This part joins the foot of a motor-driven strut to a pin held in a hub's tongue. Take the pin's axis as datum, with the strut rising from it. The tongue is 10 mm thick with a round end of 11 mm radius; the hub's body, 28 mm across, begins 15.5 mm from the pin. The hub turns in a flange whose face lies 19 mm from the pin. Four M5 screws hold the flange, 23 mm to each side of the hub's axis one way and 13.25 mm the other; their heads, 8.5 mm across, rise to 14 mm from the pin. Two needle bearings, 12 mm across and 8 mm wide, lie from 6 to 14 mm either side of the middle. A cap with four M2.5 screws on a 17 mm circle closes each side at 14.5 mm. The strut's flat underside is 18 mm above the pin. It has six M3 threads, 23 mm to each side across the pin and at −9, 0 and +9 mm along it, and two 3 mm dowels 10 mm to each side. The strut pushes and pulls with up to 2,650 N and leans 22 to 54° from the hub. It leans furthest between two of the flange's screws that stand 46 mm apart, about 19° off their middle, and never so far straight over a screw. 240 a year.

The two bearings must share one axis, so both seats are bored in one pass through a milled block, and only then does the slot part the ears. The slot is 10.4 mm wide, 0.2 mm clear on each side of the tongue. It ends 11.5 mm from the pin, 0.5 mm beyond the tongue's tip, which leaves a 6.5 mm bridge under the strut.

The seats are 11.975 mm for bearings of 12 mm. The bearing's cup, 0.5 mm of steel, gives more than the ear does, so the bore stretches by only a third of the 0.025 mm. The pressure between them is about 25 MPa, which puts 25 × (13² + 6²) / (13² − 6²) = 39 MPa around the bore, permanently. But only 1.3 mm of metal separates it from the caps' threads, and beside them the tension reaches up to 175 MPa. 7075-T6 won't do there: across its grain, lasting tension above about 50 MPa can crack it by stress corrosion. So the forks are made of overaged 7075-T7351, which bears about 300 MPa. It yields earlier than T6, but still only at about 400 MPa.

The ears have a radius of 13 mm and clear the hub's body by 2.5 mm. The foot spreads to 58 mm to reach the six threads, and thins to 4 mm at its ends, so that the leaning strut clears the heads of the flange's screws by at least 0.9 mm. The screw heads sit in counterbores with 3.5 mm of metal above them.

The model, in CadQuery:

```python
"""Lower fork, of aluminium 7075-T7351; T6 could crack beside the caps' threads."""

import math
import cadquery as cq

PITCH = {2.5: 0.45, 3: 0.5, 4: 0.7, 5: 0.8, 6: 1}  # metric coarse
CLEAR = {2.5: 2.9, 3: 3.4, 4: 4.5, 5: 5.5, 8: 9}  # ISO 273 medium
SMALL_SUNK_D = 6
DOWEL_D = 3
SLIP = 0.03  # holes are reamed so much over for a pin that slides in
CAP_THREAD = 6.3
NEEDLE_BEARING_OD = 12  # nominal outside diameter
NEEDLE_PRESS = 0.025  # the middle of R6, the cup maker's fit in light alloy: 11.969 to 11.980; it leaves 175 MPa at most beside the caps' threads
FORK_W, FORK_GAP, EAR_BORE, EAR_LEAD_IN = 29, 10.4, NEEDLE_BEARING_OD - NEEDLE_PRESS, 0.3
CAP_PCD = 17
LOWER_EAR_R, FOOT_L, FOOT_TIP, FOOT_SLOT, FOOT_WAIST = 13, 58, 4, 11.5, 6
FOOT_SCREWS, FOOT_SEAT, FOOT_DOWELS = (46, 9), 14.5, 20
CASE_Z = 18


def polar(r, angle):
    return r * math.cos(math.radians(angle)), r * math.sin(math.radians(angle))


def around(d, count, start=0):
    return [polar(d / 2, start + 360 * k / count) for k in range(count)]


def tapped(body, plane, points, d, depth):
    """A blind thread, with the tap drill two pitches deeper."""
    body = body.copyWorkplane(plane).pushPoints(points).hole(d, depth)
    return body.copyWorkplane(plane).pushPoints(points).hole(d - PITCH[d], depth + 2 * PITCH[d])


def from_below(z):
    return cq.Workplane(cq.Plane(origin=(0, 0, z), xDir=(1, 0, 0), normal=(0, 0, -1)))


CAP_HOLES = around(CAP_PCD, 4)


def ear_holes(body):
    """Seats of the needle bearings and threads of the caps, in both ears of a fork."""
    for name, side in (("XZ", -1), ("ZX", 1)):
        ear = cq.Workplane(name, origin=(0, side * FORK_W / 2, 0))
        body = (
            body.copyWorkplane(ear)
            .pushPoints([(0, 0)])
            .cskHole(EAR_BORE, EAR_BORE + 2 * EAR_LEAD_IN, 90, depth=FORK_W / 2)
        )
        body = tapped(body, ear, CAP_HOLES, 2.5, CAP_THREAD)
    return body


def foot_outline():
    """The lower fork seen along its pin."""
    return (
        cq.Workplane("XZ")
        .moveTo(FOOT_L / 2, CASE_Z)
        .lineTo(-FOOT_L / 2, CASE_Z)
        .lineTo(-FOOT_L / 2, CASE_Z - FOOT_TIP)
        .lineTo(-knee[0], knee[1])
        .threePointArc((0, -LOWER_EAR_R), knee)
        .lineTo(FOOT_L / 2, CASE_Z - FOOT_TIP)
        .close()
    )


knee = polar(LOWER_EAR_R, 22)
FOOT_HOLES = [(i * FOOT_SCREWS[0] / 2, j * FOOT_SCREWS[1]) for i in (-1, 1) for j in (-1, 0, 1)]
FOOT_PINS = around(FOOT_DOWELS, 2)

fork = (
    foot_outline()
    .extrude(FORK_W / 2, both=True)
    .edges("|Y")
    .filter(lambda e: abs(e.Center().z - knee[1]) < 0.01)
    .fillet(FOOT_WAIST)
)
fork = fork.cut(
    cq.Workplane("XY", origin=(0, 0, FOOT_SLOT)).rect(FOOT_L, FORK_GAP).extrude(-3 * LOWER_EAR_R)
)
fork = ear_holes(fork)
fork = (
    fork.copyWorkplane(from_below(0))
    .pushPoints(FOOT_HOLES)
    .cboreHole(CLEAR[3], SMALL_SUNK_D, FOOT_SEAT, depth=CASE_Z)
)
fork = fork.copyWorkplane(from_below(FOOT_SLOT)).pushPoints(FOOT_PINS).hole(DOWEL_D + SLIP, CASE_Z)

result = fork
```
